Please do the hub of a side brush for a robot vacuum: two per robot, 200,000 a year. Heights are from the floor, and the spindle's axis is the centre.

The spindle comes down through the robot's belly at 10 mm. It is 7.9 mm round to a shoulder at 9.6, then a 5 mm square to 6.2, with a hole for a 2.2 mm screw from below (head 4.2 wide, 1.8 high). A felt washer, 16 × 8.4 × 1.5 mm, seals against the belly. The bristles come as tufts with a 2 mm root, fixed by wire staples, and must sweep a circle of 59 mm radius while pressing on the floor. It turns at 150 rpm and can jam at 0.08 N m. The robot drives over door strips 5 mm high, and the hub mustn't catch on them. Owners replace the brush themselves.

A door strip decides the outside. The hub's underside is a cone that rises at 29 degrees from 3.2 mm at the middle to 8.2 mm at the rim, so it rides up a 5 mm edge.

It is moulded in PP, which is tough enough to be drilled and stapled, and the tuft holes are drilled afterwards. Six holes, 1.9 mm wide and 4.5 mm deep, slope down by 16 degrees. Free bristles would end about 8 mm below the floor, so they stay pressed on it. Between the tufts the hub is cored out, which leaves six ribs around the holes.

A 5.1 mm square socket takes the torque, and the screw only holds the hub up. Its head sits in a recess 1.8 mm deep, flush with the underside. A ring groove 0.9 mm deep on top locates the felt.

The model, in CadQuery:

```python
"""Brush hub."""

from math import cos, radians, sin, tan
import cadquery as cq

DRAFT = 1
SMALL = (4.6, 1.7, 2.4)
TUFTS = 6
SQUARE = 5
SQUARE_Z = 6.2
HUB_Z, HUB_TOP, HUB_FLAT_R, HUB_R, HUB_EDGE_Z = 3.2, 9.6, 8, 17, 8.2  # its underside is a cone of 29 degrees, which rides up an edge
TUFT_R, TUFT_Z, TUFT_D, TUFT_DEPTH, TUFT_DROOP = 10, 5.9, 2, 4.5, 16  # free, the bristles reach 8 mm under the floor
TUFT_HOLE = TUFT_D - 0.1


def turned(*points):
    """A section of (radius, height) points, revolved about z."""
    return cq.Workplane("XZ").polyline(points).close().revolve(360, (0, 0), (0, 1))


def beam(x0, x1, width, z0, z1, draft=DRAFT):
    """A bar along x, of that width at height z0; its sides lean out by the draft on their way to z1."""
    y0 = width / 2
    y1 = y0 + abs(z1 - z0) * tan(radians(draft))
    return (
        cq.Workplane("YZ", origin=(x0, 0, 0))
        .polyline([(-y0, z0), (y0, z0), (y1, z1), (-y1, z1)])
        .close()
        .extrude(x1 - x0)
    )


def cut_around(body, tool):
    """Cut the tool from the body at the place of each tuft."""
    for k in range(TUFTS):
        body = body.cut(tool.rotate((0, 0, 0), (0, 0, 1), 360 / TUFTS * k))
    return body


def brush_hub_blank():
    """A shallow cone, cored between six ribs; a groove under each rib ends square to its tuft."""
    floor, felt, roof, slope = SQUARE_Z - 1.2, HUB_TOP - 0.9, TUFT_Z + 1.7, tan(radians(TUFT_DROOP))

    groove = beam(HUB_FLAT_R, HUB_R + 1, 2.8, roof, HUB_Z - 1, 2).intersect(
        cq.Workplane("XZ")
        .polyline([(TUFT_R + (z - TUFT_Z) * slope, z) for z in (0, HUB_TOP)] + [(2 * HUB_R, HUB_TOP), (2 * HUB_R, 0)])
        .close()
        .extrude(3, both=True)
    )

    upper = turned((10.2, HUB_TOP), (10.3, 6.6), (HUB_R - 2, HUB_TOP - 0.4), (HUB_R - 1.8, HUB_TOP))
    upper = cut_around(upper, beam(0, HUB_R, 5.4, HUB_TOP, HUB_Z))

    lower = turned((5, HUB_Z), (5.1, HUB_TOP - 2.6), (HUB_FLAT_R - 0.6, HUB_TOP - 2.6), (HUB_FLAT_R - 0.5, HUB_Z))
    lower = cut_around(lower, beam(0, HUB_R, 3.2, HUB_Z, HUB_TOP))

    hub = turned((3, HUB_Z), (HUB_FLAT_R, HUB_Z), (HUB_R, HUB_EDGE_Z), (HUB_R - 0.3, HUB_TOP), (8.2, HUB_TOP), (8.1, felt), (4.1, felt), (4, HUB_TOP),
                 (0, HUB_TOP), (0, floor), (2.9, floor))
    hub = cut_around(hub.cut(upper).cut(lower), groove)

    square = cq.Sketch().rect(SQUARE + 0.1, SQUARE + 0.1).vertices().fillet(0.4)
    pocket = cq.Workplane("XY", origin=(0, 0, HUB_TOP)).placeSketch(square).extrude(SQUARE_Z - HUB_TOP, taper=0.5)
    bore = cq.Workplane("XY", origin=(0, 0, floor)).circle(SMALL[2] / 2).extrude(SQUARE_Z - floor)
    return hub.cut(pocket).cut(bore)


# A tuft's root in its hub; the normal points along the bristles.
tuft_place = cq.Plane(
    origin=(TUFT_R, 0, TUFT_Z),
    xDir=(0, 1, 0),
    normal=(cos(radians(TUFT_DROOP)), 0, -sin(radians(TUFT_DROOP))),
)
tuft_hole = cq.Workplane(tuft_place).workplane(offset=1).circle(TUFT_HOLE / 2).extrude(-(TUFT_DEPTH + 1))

result = cut_around(brush_hub_blank(), tuft_hole)
```
